At one front corner of a 15 t rail cart, an upright web carries the deck's edge from the wheel beam out to the side web. A warning beacon stands just in front of it.

Datum: the wheel beam's outer face, and the web's foot.
- The side web's inner face is 501 mm from the datum.
- The deck's underside is 250 mm above the foot; a bottom flange is welded along the foot.
- Worst load: 36.8 kN down, 507 mm from the datum, with no help from the side web.
- The beacon's 6 mm cable passes through at 212 mm from the datum and 24 mm up, in a rubber grommet made for a 22.5 mm hole.
- It is welded to all its neighbours, in a shop that cuts and welds plate.
- Indoors, painted with the frame. 50 a year.

The neighbours set the outline at 501 × 250, so the thickness and the cable's way are what remain to settle.

At the wheel beam the moment is 36.8 kN × 507 mm = 18.7 kN m. A 12 mm web alone has 12 × 250² / 6 = 125 cm³, which gives 149 MPa. That is below the 235 of S235 even before deck and flange help, so 12 mm plate will do.

The 22.5 mm hole sits where the beacon's cable leaves, and 12.75 mm of web remains under it. Out there the lever is only 295 mm. The web alone, less the hole, sees about 116 MPa, so the hole needs no reinforcement.

One laser program cuts outline and hole together. The edges stay square for fillet welds.

The part in build123d (millimetres):

```python
"""Beacon web. The origin is the middle of its back face: the wheel beam's outer face lies at x = 250.5, the foot at y = -125, and the beacon toward +z."""

from build123d import *

GAUGE = 1435
RAIL_HEAD = 51
TRACK_X = (GAUGE + RAIL_HEAD) / 2
PLATE = 12
BEAM_H = 250
PAD_PITCH, PADS_A_SIDE = 560, 6
PAD_LINES = [(i - (PADS_A_SIDE - 1) / 2) * PAD_PITCH for i in range(PADS_A_SIDE)]
RIM = PAD_LINES[-1]  # the rim's webs stand under the pads' middles
WHEEL_BEAM_W = 300
BEAM_OUTER = TRACK_X + WHEEL_BEAM_W / 2
OUTRIGGER_L = RIM - PLATE / 2 - BEAM_OUTER
CONDUIT_HOLE = 22.5
BEACON_X = -1105
BEACON_LEAD = 24
UP = (Align.CENTER, Align.CENTER, Align.MIN)


def make_end_web():
    with BuildPart() as web:
        Box(OUTRIGGER_L, BEAM_H, PLATE, align=UP)
    return web.part


with BuildPart() as web:
    add(make_end_web())
    with Locations((BEACON_X + BEAM_OUTER + OUTRIGGER_L / 2, BEACON_LEAD - BEAM_H / 2)):
        Hole(CONDUIT_HOLE / 2)  # for the beacon's cable

result = web.part
```
